It closes a bedside pump housing and carries the controls, among them a stop button that people hit in a hurry.

From the middle of the housing's top rim (x lengthwise, z up):
- The housing is 130 x 70 mm with 6 mm corners and 2 mm walls. M3 inserts are at x = ±60, y = ±30.
- Stop switch: 16 mm thread at (14, 0). Start switch: 7 mm at (8, -24). Lamp: 3 mm at (-10, -24).
- The pump's motor, 24.4 mm thick, lies lengthwise at y = 17.5, z = -18.5. Rubber wraps, 1.5 x 6 mm, are at x = -47 and -28. Ribs in the housing hold it from below up to z = -23.5, and nothing holds it from above.

A blow of 80 N on the stop switch must not crack anything. It is opened for service. Yearly need: 100.

The blow on the stop switch sets the structure. Around it the lid keeps its full 4 mm, and a 3 mm thick rib on each side stands 3 mm deeper, spanning the short way. Over 66 mm, 80 N gives 1320 N mm. At the switch hole, the weakest section, that is about 19 MPa, which PETG printed flat can take.

Elsewhere the underside is hollowed to a 2 mm skin, with thick pads at the screws and the start switch.

Two ribs reach down and close over the pump's rubber wraps, squeezing them 0.3 mm, so the pump needs no clamp of its own. Short tapered tongues locate the lid inside the walls with 0.25 mm of play.

It is printed on its top face, which comes out smooth, while ribs and tongues grow upward without supports.

CAD program (CadQuery, mm):

```python
"""Lid, as it sits on the housing. The origin is the middle of the housing's underside, z up; the top rim, the brief's z = 0, is at z = 36 here."""

import cadquery as cq

RIM_R = 1
BOX_L, BOX_W, BOX_H, BOX_R, BOX_T, LID_T = 130, 70, 36, 6, 2, 4  # the lid takes a blow on the stop button
LID_RIM, LID_SKIN, LID_RIB_T, LID_RIB_H, LID_RIB_PITCH, LID_PAD_D = 5, 2, 3, 3, 34, 14
TONGUE_X = -5
TONGUE_L = 24
TONGUE_PLAY = 0.25
CRADLE_GAP = 10
SCREW_HOLE = 3.6
POSTS = [(x * (BOX_L / 2 - BOX_T - 3), y * (BOX_W / 2 - BOX_T - 3)) for x in (-1, 1) for y in (-1, 1)]
PUMP_AT = (-53, 17.5, 17.5)
MOTOR_D = 24.4
MOUNT_T = 1.5
MOUNT_SQUEEZE = 0.3
MOUNT_W = 6
MOUNTS_X = (6, 25)
STOP_AT = (14, 0)
STOP_D = 16
START_AT = (8, -24)
START_D = 7
LAMP_AT = (-10, -24)
LAMP_D = 3
ON_END = (True, True, False)


def cradle(low, high):
    """Two ribs that close round the pump's rubber mounts."""
    ribs = (
        cq.Workplane("XY", origin=(0, 0, low))
        .pushPoints([(PUMP_AT[0] + x, PUMP_AT[1]) for x in MOUNTS_X])
        .box(MOUNT_W + 3.5, MOTOR_D + 4, high - low, centered=ON_END)
    )
    for x in MOUNTS_X:
        middle = (PUMP_AT[0] + x, PUMP_AT[1], PUMP_AT[2])
        bore = cq.Workplane("YZ", origin=middle).circle(MOTOR_D / 2 + MOUNT_T / 3).extrude(MOUNT_W, both=True)
        groove = (
            cq.Workplane("YZ", origin=middle)
            .circle(MOTOR_D / 2 + MOUNT_T - MOUNT_SQUEEZE)
            .extrude((MOUNT_W + 1) / 2, both=True)
        )
        ribs = ribs.cut(bore).cut(groove)
    return ribs


lid = (
    cq.Workplane("XY", origin=(0, 0, BOX_H))
    .box(BOX_L, BOX_W, LID_T, centered=ON_END)
    .edges("|Z")
    .fillet(BOX_R)
    .faces(">Z")
    .edges()
    .chamfer(1.5)
)

# hollow underneath, with pads for the screws and the buttons
pads = (
    cq.Workplane("XY", origin=(0, 0, BOX_H))
    .pushPoints([*POSTS, START_AT])
    .circle(LID_PAD_D / 2)
    .extrude(LID_T - LID_SKIN)
)
stop_pad = (
    cq.Workplane("XY", origin=(*STOP_AT, BOX_H))
    .rect(LID_RIB_PITCH, 2 * LID_PAD_D)
    .extrude(LID_T - LID_SKIN)
)
hollow = (
    cq.Workplane("XY", origin=(0, 0, BOX_H))
    .rect(BOX_L - 2 * LID_RIM, BOX_W - 2 * LID_RIM)
    .extrude(LID_T - LID_SKIN)
    .edges("|Z")
    .fillet(BOX_T)
    .cut(pads)
    .cut(stop_pad)
)
lid = lid.cut(hollow)

# a rib to each side of the stop button
stop_ribs = (
    cq.Workplane("XY", origin=(*STOP_AT, BOX_H - LID_RIB_H))
    .rarray(LID_RIB_PITCH, 1, 2, 1)
    .box(LID_RIB_T, BOX_W - 2 * LID_RIM + RIM_R, LID_RIB_H + LID_T - LID_SKIN, centered=ON_END)
)
lid = lid.union(stop_ribs)

# tongues that locate it in the box
end_tongues = (
    cq.Workplane("XY", origin=(0, 0, BOX_H))
    .rarray(BOX_L - 3 * BOX_T - 2 * TONGUE_PLAY, 1, 2, 1)
    .rect(BOX_T, BOX_W / 2)
    .extrude(-BOX_T, taper=10)
)
side_tongues = (
    cq.Workplane("XY", origin=(TONGUE_X, 0, BOX_H))
    .rarray(1, BOX_W - 3 * BOX_T - 2 * TONGUE_PLAY, 1, 2)
    .rect(TONGUE_L, BOX_T)
    .extrude(-BOX_T, taper=10)
)
lid = lid.union(end_tongues).union(side_tongues)

lid = lid.union(cradle(PUMP_AT[2] + CRADLE_GAP / 2, BOX_H + LID_T - LID_SKIN))

holes = cq.Workplane("XY", origin=(0, 0, BOX_H)).pushPoints(POSTS).circle(SCREW_HOLE / 2)
for at, diameter in ((STOP_AT, STOP_D), (START_AT, START_D), (LAMP_AT, LAMP_D)):
    holes = holes.pushPoints([at]).circle(diameter / 2 + 0.15)
lid = lid.cut(holes.extrude(LID_T))

result = lid
```
